A toothed rubber track on a window-cleaning robot must not walk off its wheels when the robot turns. The wheel has a fixed rim on its inboard side; this part guards the outboard side and must come off so that the track can be slid on.

Distances along the axle are from the track's middle:
- The track is 16 mm wide. On the wheel it fills the radii from 17.1 to 19.5 mm, and its outside touches the glass.
- The wheel's end face is at 8.3 mm. It has a round recess there, 28.2 mm across and more than 1 mm deep.
- The axle is 6 mm across with a flat 2.2 mm from its centre; from 10.7 mm outward it is a round 4 mm journal. A fixed bush face stands at 11 mm. It is flat from its 4 mm bore out to 6.4 mm across, where its chamfer begins.
- A turn pushes the track sideways with up to 21 N.
- Water and grit from the pane reach it.
- 200,000 a year are needed.

The disc is 36.5 mm across. It covers about 1.2 mm of the track's edge and stays 1.2 mm off the glass. Its inner face lies 0.3 mm from the track, so the two touch only when the track is pushed sideways. The outer rim is rounded by 1.4 mm.

No fastener is needed. The disc is 2 mm thick, and a short hub brings it to 10.7 mm, so it is trapped between the wheel and the bush with 0.3 mm of play. The last 1 mm of the bore narrows to a plain round hole of 4.2 mm, and this lip meets the bush's flat face on 18 mm². A bore that runs right through, with its lead-in, has a mouth 6.8 mm across, wider than the bush's 6.4 mm face: only a sliver of 1.5 mm² at the flat stops at 0.3 mm, and the rest of the hub goes on to the bush's chamfer at 0.5 mm.

The lip needs room on the axle. The axle's designer is asked to end the 6 mm part at 9.5 mm on this side instead of 10.7 mm, which leaves 0.2 mm between its shoulder and the lip. The two changes go together: on an axle that is 6 mm across up to 10.7 mm, the disc stands 1 mm off the wheel and leaves the bush no room. With the bush out of the way it slides off by hand. The bore is 6.2 mm with a flat, which makes it turn with the axle.

The lip's hole centres the disc on the axle's journal, to 0.1 mm. The 6 mm part can't be relied on for that: when the disc is out against the bush, it reaches only 0.9 mm into the bore, lead-in included, which is enough to turn the disc. A ring 0.9 mm high enters the wheel's recess with at least 0.15 mm of room all round, so it does not centre the disc; it only puts a step in the way of grit.

Acetal rubs quietly on wet rubber and against the bush. It is injection moulded, with the outboard face in a polished cavity.

The part in FreeCAD (millimetres):

```python
"""Wheel flange."""

import FreeCAD as App
import Part
from FreeCAD import Vector
from math import radians, tan

DRAFT, CORE_DRAFT = 1, 0.6
LEAD_IN = 0.3
FLANGE_R, FLANGE_Z, FLANGE_T, FLANGE_EDGE, HUB_Z = 18.3, 8.3, 2, 1.4, 10.7
WHEEL_CORE_D = 27.6
AXLE_D = 6
AXLE_FLAT = 2.2
LIP_D, LIP_T = 4.2, 1  # round the axle's 4 mm journal; the 6 mm part must end at 9.5, not 10.7, to clear it


def flatted(d, flat, z0, z1, narrowing=0):
    """A shaft or bore with a flat toward +y, from z0 to z1. Its radius and flat may narrow on the way."""
    height = abs(z1 - z0)
    base, way = Vector(0, 0, z0), Vector(0, 0, 1 if z1 > z0 else -1)
    if narrowing:
        body = Part.makeCone(d / 2, d / 2 - narrowing, height, base, way)
    else:
        body = Part.makeCylinder(d / 2, height, base, way)
    side = Part.makePolygon([
        Vector(-d, -d, z0),
        Vector(-d, flat, z0),
        Vector(-d, flat - narrowing, z1),
        Vector(-d, -d, z1),
        Vector(-d, -d, z0),
    ])
    return body.common(Part.Face(side).extrude(Vector(2 * d, 0, 0)))


def post(z0, z1, d, taper=CORE_DRAFT):
    """A round post that stands on z0 and is d across at z1."""
    return Part.makeCone(d / 2 + (z1 - z0) * tan(radians(taper)), d / 2, z1 - z0, Vector(0, 0, z0))


def cut_flatted_bore(shape, d, flat, z0, z1):
    """Cuts a straight bore with a flat, and a lead-in at each end."""
    shape = shape.cut(flatted(d, flat, z0, z1))
    depth = LEAD_IN + 0.1
    for mouth, inward in ((z0, 1), (z1, -1)):
        shape = shape.cut(flatted(d + 2 * LEAD_IN, flat + LEAD_IN, mouth, mouth + inward * depth, depth))
    return shape


def turned(profile):
    """Revolves a polygon of (radius, z) about z."""
    points = [Vector(r, 0, z) for r, z in profile]
    section = Part.Face(Part.makePolygon(points + points[:1]))
    return section.revolve(Vector(0, 0, 0), Vector(0, 0, 1), 360)


def wheel_side():
    disc = post(FLANGE_Z, FLANGE_Z + FLANGE_T, 2 * FLANGE_R - 0.1, DRAFT)
    hub = post(FLANGE_Z, HUB_Z, AXLE_D + 3)
    return disc.fuse(hub).removeSplitter()


flange = wheel_side()
rim = [
    e for e in flange.Edges
    if isinstance(e.Curve, Part.Circle)
    and abs(e.CenterOfMass.z - (FLANGE_Z + FLANGE_T)) < 1e-4
    and e.Curve.Radius > FLANGE_R - 1
]
flange = flange.makeFillet(FLANGE_EDGE, rim)

spigot = turned([(WHEEL_CORE_D / 2 + side, FLANGE_Z - drop) for side, drop in ((0.15, 0), (0, 0.9), (-1, 0.9), (-1.1, 0))])
flange = flange.fuse(spigot).removeSplitter()
flange = cut_flatted_bore(flange, AXLE_D + 0.2, AXLE_FLAT + 0.1, FLANGE_Z, HUB_Z)

# The lip closes the bore's outboard end down to the journal, and bears on the bush
lip = turned([(AXLE_D / 2 + 1, HUB_Z), (AXLE_D / 2 + 1, HUB_Z - LIP_T), (LIP_D / 2, HUB_Z - LIP_T), (LIP_D / 2, HUB_Z)])
flange = flange.fuse(lip).removeSplitter()

result = flange
Part.show(result)
```
